This sleeve holds the centre pin of a scissor lift in the inner arm. From the arm's middle plane, the arm's two 15 mm side plates have their outer faces at ±50, with holes of 150.2. The pin is ground to 79.97 and carries 184 kN in a bearing centred 100.5 outboard, so it loads the sleeve as a cantilever. The neighbouring arm's sleeve begins at 78 outboard, and the inner ring of its bearing at 73. A facing ring fills the space between this sleeve and that inner ring, and needs at least 7. A locking plate lies on the inboard face, its two M10 bolts 47 from the pin's axis and 60 apart. 40 are needed a year.

The pin sticks out, so pressure piles up at the outboard edge and length matters more than wall. I make the sleeve 124 long, 12 proud of the arm on each side. The mean pressure is 184,000 / (124 x 80) = 18.5 MPa, and the overhang raises it to about 110 at the edge, which S355 bears. The 12 mm also gives room for a fillet weld round each end, and 16 mm stay free toward the next arm's sleeve. Toward its bearing 11 stay, enough for the facing ring.

It is turned from tube, 150 outside. The 80 mm bore is finished after welding, because the weld heat would pull it out of round and out of line.

The 35 mm wall takes the two M10 threads, 22 deep, with 11 mm of metal toward the bore and 14 toward the outside.

The part in build123d (millimetres):

```python
"""Inner centre boss. Z = 0 is its inboard face, 62 from the arm's middle plane, and +Z points outboard."""

from build123d import *

NEAR, FAR = SIDES = ENDS = (-1, 1)
arm_width = 100
centre_boss_d = 150
boss_proud = 12
boss_length = arm_width + 2 * boss_proud
roller_land = 130
lead_in = 1
centre_pin_d = 80
bush_room = 2
keeper = (30, 84)
keeper_bite = 8
keeper_pitch = 60
keeper_bolt, keeper_tap = (10, 25), 22
PITCH = {5: 0.8, 6: 1, 8: 1.25, 10: 1.5, 12: 1.75, 16: 2, 20: 2.5, 24: 3}
tap_runout = 3
UP = (Align.CENTER, Align.CENTER, Align.MIN)


def keeper_holes(d, turn, at=(0, 0)):
    """The two bolts of a keeper that lies on the side `turn` of a pin."""
    return [Pos(at) * Rot(0, 0, turn) * Pos(d / 2 - keeper_bite + keeper[0] / 2, s * keeper_pitch / 2) for s in SIDES]


def tapped(size, depth):
    """A blind tapped hole at each current location."""
    Hole(size / 2, depth)
    Hole(round(size - PITCH[size] + 0.001, 1) / 2, depth + tap_runout * PITCH[size])


def end_edges(part):
    levels = part.edges().group_by(Axis.Z)
    return levels[0] + levels[-1]


d = centre_boss_d
long = boss_length
bore = centre_pin_d
keeps_pin = True

with BuildPart() as sleeve:
    Cylinder(d / 2, long, align=UP)
    Hole(bore / 2)
    if long > roller_land:
        Hole((bore + bush_room) / 2, long - roller_land)
    chamfer(end_edges(sleeve), lead_in)
    if keeps_pin:
        with Locations(*keeper_holes(bore, 0)):
            tapped(keeper_bolt[0], keeper_tap)

result = sleeve.part
```
